A 425 mm cable post hangs from a robot's deck by one screw and would swing at its foot, so this part has to hold the foot to the electronics case beside it. In plan, with the deck's centre as datum, the post's 20 mm square foot is centred at x 310, y -110 and has an M5 thread on its axis; the case's front rail, also 20 mm wide, runs along y -140 as far as x 180, takes M4 screws anywhere and ends level with the post. Allow for a snagged cable that pulls the foot sideways with 100 N; 60 are needed a year, for dry outdoor use.

Post and rail end at the same level, so a flat plate under both does the job without a bend. I laser-cut it from 3.04 mm 5052-H32 and powder-coat it.

One screw on the rail would let the plate pivot, so there are two, at x 100 and 160. The pull of 100 N acts 150 mm beyond the nearer one, which makes 15 N m. Over their 60 mm spacing that is 250 N on the far screw and 350 N on the near one, which M4 screws hold easily. The plate is about 29 mm wide at that screw, so it bends edgewise at about 39 MPa beside the hole. It widens to 33 just beyond, then tapers to some 21 at the post, where only the 5.5 mm hole has to fit. The corners are rounded to 4 mm.

CAD program (CadQuery, mm):

```python
"""Post tie. From the case's front rail to the foot of the cable post"""

import cadquery as cq

CLEAR = {3: 3.4, 4: 4.5, 5: 5.5, 6: 6.6, 8: 9}  # ISO 273 clearance holes
THICK_SHEET = 3.04
CASE_X = (-255, 190)
CASE_Y = (-140, 260)
CABLE_POST = (310, -110)
TIE_SCREWS = (100, 160)

(x, y), front = CABLE_POST, CASE_Y[0]
part = (
    cq.Workplane("XY")
    .polyline([
        (TIE_SCREWS[0] - 10, front - 10),
        (CASE_X[1], front - 10),
        (x + 10, y - 10),
        (x + 10, y + 10),
        (TIE_SCREWS[0] - 10, front + 10),
    ])
    .close()
    .extrude(-THICK_SHEET)
    .edges("|Z")
    .fillet(4)
)
part = (
    part.faces(">Z")
    .workplane(origin=(0, 0, 0))
    .pushPoints([(u, front) for u in TIE_SCREWS])
    .hole(CLEAR[4])
)
part = (
    part.faces(">Z")
    .workplane(origin=(0, 0, 0))
    .pushPoints([CABLE_POST])
    .hole(CLEAR[5])
)

result = part
```
